This block nods in the fork of a robot's forearm and carries the motor that turns the tool.

- Datum: the pitch axis, y along it, x toward the forearm.
- The fork's inner faces are at y = −15.5 and 18.5. Behind each sits a ball bearing of 15 mm bore and 4 mm width, with an inner ring 17 mm across. One fork cheek must come off again by hand.
- The motor is 20 mm square and 34 mm long, with its face at x = −16. It has a 15 mm pilot and M2 threads on a 16 mm square. It may reach 60 °C.
- Its four 1.2 mm wires leave along the axis toward −y.
- An endless belt, 6 mm wide and 2 mm in pitch, is centred at y = 14.85. With its 20-tooth pinion 54.5 mm away, it needs 42 teeth here.
- Swing ±100°; the fork's throat is at x = 20.5 to 23.
- Load: 0.1 kg, 38 mm ahead of the axis; up to 0.1 N m from the belt.
- 150 a year.

The payload asks only 0.1 × 9.81 × 0.038 = 0.037 N m, so block, toothed wheel and both journals can be one PETG print. That saves joints in a space 34 mm wide.

A pocket 20.6 mm square takes the motor from the rear against a 3 mm front wall. The outline tapers fore and aft so that it swings clear of the throat. Four 6 mm vents through the block, top to bottom, let the motor's heat out.

The 42 teeth stand beside the body, 6.5 mm wide. The journals are milled after printing to 15.02 mm, light enough for the cheek to be prised off. Collars 16.6 mm across touch only the bearings' inner rings, with 0.2 mm of end float at one side so that the balls are not clamped.

The wires follow a groove beside the motor into a 6.5 mm bore in one journal, whose mouth is rounded by 2 mm because they twist there. A small engraved tick marks the end face. It prints with the axis upright, which makes teeth and journals round.

The part in CadQuery (millimetres):

```python
"""Wrist block."""

import math
import cadquery as cq

PLAY = 0.3  # round a printed pilot
END_FLOAT = 0.2  # at the second bearing of a pair, so that nothing is clamped through the balls
LEAD_IN = 0.4
CLEAR = {2: 2.4, 2.5: 2.9, 3: 3.4, 4: 4.5}
BEARINGS = {"6805": (25, 37, 7, 28.8), "6900": (10, 22, 6, 13.8), "688": (8, 16, 5, 10.6),
            "6800": (10, 19, 5, 12.9), "6702": (15, 21, 4, 17)}  # bore, outside, width, inner ring
STEPPERS = {57: (56.4, 76, 47.14, 4, 38.1, 1.6, 8, 24), 42: (42, 40, 31, 3, 22, 2, 5, 24),
            28: (28, 30, 23, 2.5, 22, 2, 5, 20), 20: (20, 34, 16, 2, 15, 1.5, 4, 22)}
PITCH = 2
PITCH_LINE = 0.254
GROOVE_MOUTH, GROOVE_DEPTH, GROOVE_FLANK = 1.5, 0.85, (0.45, 1.2)  # a wheel's groove; depth and width where its flanks meet its round bottom
TEETH = {"base": (30, 144), "shoulder": (30, 120), "elbow": (20, 100), "roll": (20, 56), "pitch": (20, 42)}
FORE_Y = (-20.5, 18.5)
CHEEK = 5
VENT = 6
MARK, TICK = (0.6, 0.4), 2  # an engraved line: wide, deep; length of the wrist's zero ticks
WRIST_OUTLINE, WRIST_Y = [(-19, 15.5), (-2.5, 19.5), (11.5, 16)], (-15, 11.5)
WRIST_WHEEL_Y, WRIST_STUB_Y, WRIST_COLLAR, WRIST_BORE = 18, (-20, 22.5), 16.6, 6.5
WRIST_MOUTH = 2  # radius where the wires leave the stub
WRIST_FIT = 0.02  # its journals over their bearings: light enough to prise the cover off
TOOL_MOTOR_X = -16
WRIST_VENTS = [(x, y) for x in (-8, 3.5) for y in (-5, 5)]


def side(y):
    """The plane of a side view; its sketches are extruded toward -y."""
    return cq.Workplane("XZ", origin=(0, y, 0))


def grid(centre, wide, high=None):
    return [(centre[0] + i * wide / 2, centre[1] + j * (high or wide) / 2) for i in (-1, 1) for j in (-1, 1)]


def shaft(d, start, end):
    """A cylinder on the y axis."""
    return side(end).circle(d / 2).extrude(end - start)


def block(xs, ys, zs):
    size = [b - a for a, b in (xs, ys, zs)]
    return cq.Workplane("XY").box(*size, centered=False).translate((xs[0], ys[0], zs[0]))


def tip_r(teeth):
    """Outside radius of a GT2 wheel."""
    return teeth * PITCH / math.tau - PITCH_LINE


def groove():
    """A GT2 groove about the x axis, with its mouth at x = 0: 0.3 wider and 0.1 deeper than the belt's tooth."""
    depth, wide = GROOVE_FLANK
    return (
        cq.Workplane("XY")
        .moveTo(-depth, wide / 2)
        .threePointArc((-GROOVE_DEPTH, 0), (-depth, -wide / 2))
        .lineTo(depth / 2, (wide - 3 * GROOVE_MOUTH) / 4)
        .lineTo(depth / 2, (3 * GROOVE_MOUTH - wide) / 4)
        .close()
        .val()
    )


def wheel(teeth, start, end):
    gap = groove()
    grooves = (
        side(end)
        .polarArray(tip_r(teeth), 0, 360, teeth)
        .eachpoint(lambda loc: gap.moved(loc), True)
        .extrude(end - start)
    )
    return shaft(2 * tip_r(teeth), start, end).cut(grooves)


ORIGIN = (0, 0)
TOOL_MOTOR_SCREWS = grid(ORIGIN, STEPPERS[20][2])

(near, far), (frame, _, _, screw, pilot, *_), journal = WRIST_Y, STEPPERS[20], BEARINGS["6702"][0]
(front, _), (_, crest), (rear, _) = WRIST_OUTLINE
room = frame / 2 + PLAY

wrist = (
    side(far)
    .polyline(WRIST_OUTLINE + [(x, -z) for x, z in WRIST_OUTLINE[::-1]])
    .close()
    .extrude(far - near)
)
wrist = wrist.edges("|Y").edges(">>X[1]").fillet(14)
wrist = wrist.edges("|Y").edges("<X").fillet(1)
wrist = wrist.faces("<Y").edges().chamfer(0.8)

wrist = (
    wrist
    .union(wheel(TEETH["pitch"][1], far, WRIST_WHEEL_Y))
    .union(shaft(WRIST_COLLAR, FORE_Y[0] + CHEEK, FORE_Y[1] - END_FLOAT))
    .union(shaft(journal + WRIST_FIT, *WRIST_STUB_Y))
)
wrist = wrist.faces("<Y or >Y").edges().chamfer(LEAD_IN)

wrist = wrist.cut(block((TOOL_MOTOR_X, rear + 3), (-room, room), (-room, room)))
wrist = (
    wrist
    .copyWorkplane(cq.Workplane("YZ", origin=(TOOL_MOTOR_X, 0, 0)))
    .pushPoints([ORIGIN])
    .cskHole(pilot + PLAY, pilot + PLAY + 2 * LEAD_IN, 90)
    .pushPoints(TOOL_MOTOR_SCREWS)
    .hole(CLEAR[screw])
)
wrist = wrist.cut(cq.Workplane("XY").pushPoints(WRIST_VENTS).circle(VENT / 2).extrude(crest, both=True))
wrist = wrist.cut(shaft(WRIST_BORE, WRIST_STUB_Y[0], 0))
wrist = wrist.faces("<Y").edges(cq.selectors.RadiusNthSelector(0)).fillet(WRIST_MOUTH)
wrist = wrist.cut(block((-journal / 2, TICK - journal / 2), (WRIST_STUB_Y[0], WRIST_STUB_Y[0] + MARK[1]), (-MARK[0] / 2, MARK[0] / 2)))
wrist = wrist.cut(block((0, rear), (-room - 2.6, 0), (-WRIST_BORE / 2 + 0.2, WRIST_BORE / 2 - 0.2)))  # the leads' groove

result = wrist
```
